- Role: joins a NEMA 23 motor to an open bracket, on the axis of a driven shaft.
- Datum: the motor axis.
- Motor, on one face: 57 mm square flange, pilot 38.1 mm across and 1.6 long, M4 screws on a 47.14 mm square. The motor lies flat on this face.
- Bracket, on the other face: two webs, centred 22 mm above and below the axis. M4 threads on 24 × 44 (upright); 3 mm dowels at ±22 on the upright centreline.
- The motor's shaft is 21 mm long and must reach at least 12 mm beyond the bracket face.
- Cable bracket, on the upper of a machine's two plates only: hangs from the lower edge by two M3 screws, 37 mm apart.
- Load: 2.0 N·m reversing, and 1.05 kg of motor.
- Table: 30 mm below the axis of the lower plate, 100 mm below that of the upper. 400 a year.

With the motor flat against it, the plate has to hide its own screws. The four that hold it to the webs sit in 8 mm counterbores, 4.5 mm deep, so their 4 mm heads lie below the motor's face. That leaves 3.5 mm under the heads in an 8 mm plate, and lets the shaft reach 13 mm beyond it.

The plate is 57 mm square, like the motor, and in the lower place, where it carries no cable bracket, it clears the table by 1.5 mm. It is milled from 6061. The 38.15 mm pilot bore and the two dowel holes are cut in one set-up, because their relation puts the motor on the shaft's axis. Between bore and dowel holes 1.4 mm of metal remains, and 0.9 mm at the bore's chamfer.

The motor's M4 holes are tapped in the plate, so the motor is fixed from its own side without nuts. Two M3 threads, 7.5 mm deep, enter the middle of the lower edge for the cable bracket.

CAD program (CadQuery, mm):

```python
"""Motor plate. Its top is the NEMA 23 face."""

import cadquery as cq

PITCH = {3: 0.5, 4: 0.7, 5: 0.8}
CLEARANCE = {3: 3.4, 4: 4.5, 5: 5.5}
COUNTERBORE = {4: 8, 5: 9}
DRILL_POINT = 0.3               # of the diameter, at 118 degrees
LEAD_IN = 0.5
MOUNT_H = 52
MOUNT_WEB = 8
WEB_Y = (MOUNT_H - MOUNT_WEB) / 2
WEB_SCREW_SPAN = 24
PLATE_GRIP = 3.5
DOWEL_D = 3
PLATE_W, PLATE_T, PLATE_R = 57, 8, 4
MOTOR_HOLES = 47.14
PILOT_D = 38.1
PILOT_BORE = PILOT_D + 0.05
GRIP_SCREW_SPAN = 37
GRIP_THREAD = 7.5
SIDES = (-1, 1)


def drill_depth(size, thread):
    return thread + 3 * PITCH[size]


def tapped(size, thread, origin):
    """A blind thread, with the core hole three pitches deeper."""
    core = size - PITCH[size]
    depth = drill_depth(size, thread)
    return (
        cq.Workplane("XY", origin=origin)
        .polyline([
            (0, 0),
            (size / 2, 0),
            (size / 2, -thread),
            (core / 2, -thread),
            (core / 2, -depth),
            (0, -depth - DRILL_POINT * core),
        ])
        .close()
        .revolve(360, (0, 0), (0, 1))
    )


DOWELS = [(0, s * WEB_Y) for s in SIDES]
GRIP_SCREW_X = [s * GRIP_SCREW_SPAN / 2 for s in SIDES]

plate = (
    cq.Workplane("XY")
    .box(PLATE_W, PLATE_W, PLATE_T, centered=(True, True, False))
    .edges("|Z").fillet(PLATE_R)
    .faces(">Z").workplane(origin=(0, 0, PLATE_T))
    .hole(PILOT_BORE)
    .faces(">Z").edges(cq.selectors.RadiusNthSelector(-1)).chamfer(LEAD_IN)
)
plate = (
    plate.faces(">Z").workplane(origin=(0, 0, PLATE_T))
    .rarray(MOTOR_HOLES, MOTOR_HOLES, 2, 2).hole(4)
    .rarray(WEB_SCREW_SPAN, 2 * WEB_Y, 2, 2)
    .cboreHole(CLEARANCE[4], COUNTERBORE[4], PLATE_T - PLATE_GRIP)
    .pushPoints(DOWELS).hole(DOWEL_D + 0.03)
)

# In the lower edge, for the cable bracket
for x in GRIP_SCREW_X:
    plate = plate.cut(tapped(3, GRIP_THREAD, (x, PLATE_W / 2, PLATE_T / 2)))

result = plate
```
